- Base of a 10 kg benchtop reagent dispenser; 300 a year. It earths the instrument, drains spills and vents up to 100 W.
- Datum: middle of the rear bottom edge; x right from behind, y forward, z up, mm; "/" separates alternatives.
- Floor (x,y), M4: feet (±134,45/268); pillars (−100,111/173), (128,110/172); mains box (35,30), (144,75); earth stud (127,27). M3: supply (68/111,48/80); board (−146/−78/−4,26/88); hood (−75/44,13).
- Rear face y=0 (x,z), M3: hood (±110.5,52.5); pump (−85,17/55); air block (−7/27,36), its hose (15,36); hinges (±138.2/±144.8,51.5). USB (−140,17); 16 mm grommet (−30,51).
- Connector face y=14 (x,z): D-subs, 25-pin (−87,83.5), 15-pin (−87,103); C14 inlet (71,94.5); 22×27 switch (109.5,91.5); cable clip (−48,78.5); two 4 mm lock holes (−48,90.5/108).
- Right side, x=164: M5 air outlet (y=215,z=27).
- Deck rests at z=67, M3 (±156,30/152); its channel crosses the front at z=42.
- Room under the deck: 334×297.

Nearly everything in the instrument bolts to this part, and the metal parts must share one earth. I fold it from a single sheet of 2 mm DC01 steel, laser-cut and powder-coated, so one stud earths floor and walls together. Powder insulates, so the floor round the stud and the faces where the mains box, pillars and hood bolt on must be masked before coating and stay bare metal.

- **Tray.** It is 328 × 290 mm with 67 mm sides. The front wall stops at 42 mm, where the deck's channel crosses.
- **Connector wall.** The rear wall steps forward 14 mm at its top and rises to 121 mm, which holds both D-subs, inlet and switch.
- **Deck flanges.** They turn 13 mm inward. They are cut away from y = 40 to 100 and from 180 forward, to give the brake's punch room.
- **Threads.** An M4 thread would have under three turns in 2 mm, so holes of 4.2 and 5.4 mm take pressed M3 and M4 nuts.
- **Air and spills.** The left wall has 259 holes of 2.8 mm, 259 × 6.16 = 1,595 mm². The right wall has the same pattern, left solid round the air outlet. Three 6 mm holes drain the floor.

The part in FreeCAD (millimetres):

```python
"""Chassis."""

import math
import FreeCAD as App
import Part
from FreeCAD import Vector

X, Y, Z = Vector(1, 0, 0), Vector(0, 1, 0), Vector(0, 0, 1)
XZ = App.Rotation(X, 90)  # normal -y
YZ = App.Rotation(Vector(1, 1, 1), 120)  # normal +x
CLEAR = {2: 2.4, 3: 3.4, 4: 4.5, 5: 5.5}
CLINCH = {3: 4.2, 4: 5.4}
FOOT_H, SHEET, THIN = 16, 2, 1.5
FLOOR = FOOT_H + SHEET
CHASSIS_HALF, CHASSIS_D, CHASSIS_H = 164, 290, 67
FLANGE_X, FLANGE_GAP, FLANGE_END = 151, (40, 100), 180
PANEL_Y, PANEL_HALF, PANEL_H = 14, 131, 121
FEET = [(x, y) for x in (-134, 134) for y in (45, 268)]
DSUBS = {25: ((-87, 83.5), 47.04), 15: ((-87, 103), 33.32)}  # place, screw centres to IEC 60807
INLET_AT, INLET_SCREWS = (71, 94.5), 40  # IEC 60320 C14
SWITCH_AT, USB_AT, CLIP_AT = (109.5, 91.5), (-140, 17), (-48, 78.5)
LOCK_HOLES = [(-48, 90.5), (-48, 108)]
GROMMET_AT, GROMMET_D, EARTH_AT, BULKHEAD_Y, BULKHEAD_Z = (-30, 51), 16, (127, 27), 215, 27
FLOOR_DRAINS = [(x, 165) for x in (-60, 0, 60)]
DECK_SCREW_X, DECK_SCREW_Y = 156, (30, 152)
SIDE_VENTS = [(26 + 7 * i, 12 + 5 * j) for i in range(37) for j in range(7)]
HOOD_H = 66
HOOD_SCREW_X = 110.5
HOOD_LAP_SCREWS = [(-75, 13), (44, 13)]
HOOD_ANGLE_DROP = 12
HINGE_X = 141.5
HINGE_Z = 74
VESSEL_H = 25
PILLARS = [(-100, 111), (-100, 173), (128, 110), (128, 172)]
AIR_BLOCK = Vector(10, 0, 52)
AIR_PORT = 5
AIR_SCREWS = (-17, 17)
PUMP, PUMP_MOUNTS = Vector(-75, -6, AIR_BLOCK.z), [(-10, -19), (-10, 19)]
MAIN_AT = Vector(-78, 48, FOOT_H + 10)
MAIN_POSTS = [(x, y) for x in (-68, 0, 74) for y in (-22, 40)]
SUPPLY = Vector(46, 38, FLOOR + 6)
SUPPLY_SCREWS = [(x, y) for x in (22, 65) for y in (10, 42)]
MAINS_SCREWS = [(35, 30), (144, 75)]


def outline(points):
    """A face through (x, y, corner radius)."""
    corners = []
    for i, (x, y, radius) in enumerate(points):
        p = Vector(x, y, 0)
        if not radius:
            corners.append([p])
            continue
        a = (Vector(*points[i - 1][:2]) - p).normalize()
        b = (Vector(*points[(i + 1) % len(points)][:2]) - p).normalize()
        angle = a.getAngle(b) / 2
        reach = radius / math.tan(angle)
        middle = p + (a + b).normalize() * (radius / math.sin(angle) - radius)
        corners.append([p + a * reach, middle, p + b * reach])
    edges = []
    for previous, corner in zip(corners[-1:] + corners, corners):
        edges.append(Part.LineSegment(previous[-1], corner[0]).toShape())
        if len(corner) == 3:
            edges.append(Part.Arc(*corner).toShape())
    return Part.Face(Part.Wire(edges))


def slab(points, start, end, plane):
    """An outline drawn at start and extruded to end, along the plane's normal."""
    solid = outline(points).extrude(Vector(0, 0, end - start))
    solid.Placement = App.Placement(plane.multVec(Vector(0, 0, start)), plane)
    return solid


def block(x0, x1, y0, y1, z0, z1):
    return Part.makeBox(abs(x1 - x0), y1 - y0, z1 - z0, Vector(min(x0, x1), y0, z0))


def pad(w, l, start, end, r, at, plane):
    x, y = at
    return slab([(x - w / 2, y - l / 2, r), (x + w / 2, y - l / 2, r),
                 (x + w / 2, y + l / 2, r), (x - w / 2, y + l / 2, r)], start, end, plane)


def holes(places, way, d, depth):
    return [Part.makeCylinder(d / 2, depth, Vector(*p), way) for p in places]


def folded(path, t, start, end, plane):
    """Sheet that lies left of a path; a corner is bent at an inside radius of t."""
    ways = [(Vector(*b) - Vector(*a)).normalize() for a, b in zip(path, path[1:])]
    near, far = [], []
    for point, a, b in zip(path, ways[:1] + ways, ways + ways[-1:]):
        turn = a.cross(b).z
        across = Vector(*point) + Z.cross(a + b) * (t / (1 + a.dot(b)))
        near.append((*point, t + t * (turn > 0) if turn else 0))
        far.append((across.x, across.y, t + t * (turn < 0) if turn else 0))
    return slab(near + far[::-1], start, end, plane)


def at_z(points, z):
    return [(x, y, z) for x, y in points]


def at_y(points, y):
    return [(x, y, z) for x, z in points]


def both(half):
    """A half outline and its mirror image across x = 0."""
    return half + [(-p[0], *p[1:]) for p in half[::-1]]


def pair(centre, span):
    return [(centre[0] + side * span / 2, centre[1]) for side in (-1, 1)]


PANEL_SCREWS = [*[p for place, span in DSUBS.values() for p in pair(place, span)], CLIP_AT, *pair(INLET_AT, INLET_SCREWS)]
REAR_NUTS = [*pair((0, HOOD_H - THIN - HOOD_ANGLE_DROP), 2 * HOOD_SCREW_X), *[(AIR_BLOCK.x + u, AIR_BLOCK.z - FOOT_H) for u in AIR_SCREWS],
             *[(PUMP.x + u, PUMP.z - FOOT_H + v) for u, v in PUMP_MOUNTS]]
DECK_SCREWS = [p for y in DECK_SCREW_Y for p in pair((0, y), 2 * DECK_SCREW_X)]


def dsub_shell(span, grow):
    """The inside of a pin shell to IEC 60807, 38.96 or 25.24 x 8.36, grown all round."""
    height, r = 4.18 + grow, 2.6 + grow
    top = span / 2 - 4.04 + grow - r + r * math.tan(math.radians(50))
    return both([(top - 2 * height * math.tan(math.radians(10)), -height, r), (top, height, r)])


half, top, bend = CHASSIS_HALF, CHASSIS_H, 2 * SHEET + 0.5
part = folded([(-FLANGE_X, top), (-half, top), (-half, 0), (half, 0), (half, top), (FLANGE_X, top)], SHEET, -bend, bend - CHASSIS_D, XZ)
for gap in (FLANGE_GAP, (FLANGE_END, CHASSIS_D)):  # room for the brake's punch
    part = part.cut(block(-half, half, *gap, top - bend, top))
walls = []
for side in (-1, 1):
    walls.append(block(side * half, side * (half - SHEET), FLANGE_END + 3, CHASSIS_D - bend, top - bend, top))
    walls.append(block(side * half, side * (half - SHEET), SHEET + 0.4, bend, bend, top - bend))
walls.append(folded([(PANEL_Y, PANEL_H), (PANEL_Y, top), (0, top), (0, 0), (CHASSIS_D, 0), (CHASSIS_D, top - VESSEL_H)], SHEET, -PANEL_HALF, PANEL_HALF, YZ))
walls.append(folded([(PANEL_Y - 2.5, top), (0, top), (0, bend)], SHEET, 1 - FLANGE_X, FLANGE_X - 1, YZ))
walls.append(folded([(0, top - bend), (0, 0), (CHASSIS_D, 0), (CHASSIS_D, top - VESSEL_H)], SHEET, bend - half, half - bend, YZ))
walls.append(block(-half, half, 0, SHEET, bend, top - bend))
for side in (-1, 1):
    walls.append(block(side * half, side * (FLANGE_X + 1), 0, SHEET, top - bend, top))
part = part.multiFuse(walls).removeSplitter()

# connector wall
cuts = []
for (x, z), span in DSUBS.values():
    shell = [(x + u, z + v, r) for u, v, r in dsub_shell(span, 1)]
    cuts.append(slab(shell, -PANEL_Y, -PANEL_Y - SHEET, XZ))
cuts.append(pad(27.5, 20.5, -PANEL_Y, -PANEL_Y - SHEET, 4, INLET_AT, XZ))
cuts.append(pad(22.2, 27.2, -PANEL_Y, -PANEL_Y - SHEET, 0.5, SWITCH_AT, XZ))
cuts += holes(at_y(PANEL_SCREWS, PANEL_Y), Y, CLEAR[3], SHEET)
cuts += holes(at_y(LOCK_HOLES, PANEL_Y), Y, 4, SHEET)
part = part.cut(cuts)

# rear wall
cuts = [pad(13.5, 13, 0, -SHEET, 0.5, USB_AT, XZ)]
cuts += holes(at_y([GROMMET_AT], 0), Y, GROMMET_D, SHEET)
cuts += holes([(AIR_BLOCK.x + AIR_PORT, 0, AIR_BLOCK.z - FOOT_H)], Y, 12, SHEET)
cuts += holes([(side * HINGE_X + u, 0, HINGE_Z - FOOT_H - 6.5) for side in (-1, 1) for u in (-3.3, 3.3)], Y, CLEAR[3], SHEET)
cuts += holes(at_y(REAR_NUTS, 0), Y, CLINCH[3], SHEET)
part = part.cut(cuts)

# side walls and their flanges
cuts = holes([(-half, y, z) for y, z in SIDE_VENTS], X, 2.8, SHEET)
cuts += holes([(half, y, z) for y, z in SIDE_VENTS if math.dist((y, z), (BULKHEAD_Y, BULKHEAD_Z)) > 9], -X, 2.8, SHEET)
cuts += holes([(half, BULKHEAD_Y, BULKHEAD_Z)], -X, CLEAR[5], SHEET)
cuts += holes(at_z(DECK_SCREWS, top), -Z, CLINCH[3], SHEET)
part = part.cut(cuts)

# floor
cuts = holes([EARTH_AT], Z, 4, SHEET)
cuts += holes(FEET + MAINS_SCREWS, Z, CLINCH[4], SHEET)
cuts += holes(FLOOR_DRAINS, Z, 6, SHEET)
cuts += holes(HOOD_LAP_SCREWS, Z, CLINCH[3], SHEET)
cuts += holes(PILLARS, Z, CLEAR[4], SHEET)
cuts += holes([(SUPPLY.x + u, SUPPLY.y + v) for u, v in SUPPLY_SCREWS], Z, CLEAR[3], SHEET)
cuts += holes([(MAIN_AT.x + u, MAIN_AT.y + v) for u, v in MAIN_POSTS], Z, CLINCH[3], SHEET)
part = part.cut(cuts)

result = part
Part.show(result)
```
